Our bottle conveyors are driven by drum motors whose axles must not turn. Design the support that holds one end of an axle; there are eight in a machine, 96 a year.

The axle is 25 mm in diameter with two flats 20 mm apart. It lies crosswise, 84.5 mm above the conveyor bed's underside, and sticks out 7.5 mm past the bed's side wall. That wall is 3 mm stainless sheet, 132 mm high there, and it ends 70 mm beyond the axle. The motor is slid in from that end with its drum already on, and the belts then pull it the other way, toward the far drum.

Peak torque is 120 Nm, shared by the two supports. Spilled drink gets everywhere here.

The sheet wall is too thin to hold the flats, so it needs a thicker plate behind the slot. This is a laser-cut 304 plate, 8 mm thick, which covers the axle's 7.5 mm and can be welded to the stainless wall.

The slot is open toward the end of the bed, so the motor slides in, and belt pull keeps the axle against the closed end. It is 20.2 mm wide for the 20 mm flats and stops 12.5 mm past the axis, where the round of the axle meets it.

Each plate takes 60 Nm. Over flats 15 mm long that makes two forces of about 6 kN, or roughly 107 MPa on the part of each flat that bears. The plate is 58 x 60 mm, which leaves 20 mm above and below the slot. The wall it is welded to backs both prongs.

The part in build123d (millimetres):

```python
"""Axle fork. Takes a drum motor's torque by the flats of its axle, which lies on the origin."""

from build123d import *

AXLE_D, AXLE_FLATS, AXLE_FORK = 25, 20, (-20, 38, 60, 8)  # a drum motor's axle lies on flats in two forks: their ends, height and thickness

start, end, high, t = AXLE_FORK
with BuildPart() as fork:
    with BuildSketch():
        with Locations(((start + end) / 2, 0)):
            RectangleRounded(end - start, high, 5)
        with Locations((AXLE_D / 2, 0)):
            RectangleRounded(high, AXLE_FLATS + 0.2, 2, align=(Align.MAX, Align.CENTER), mode=Mode.SUBTRACT)
    extrude(amount=t)

result = fork.part
```
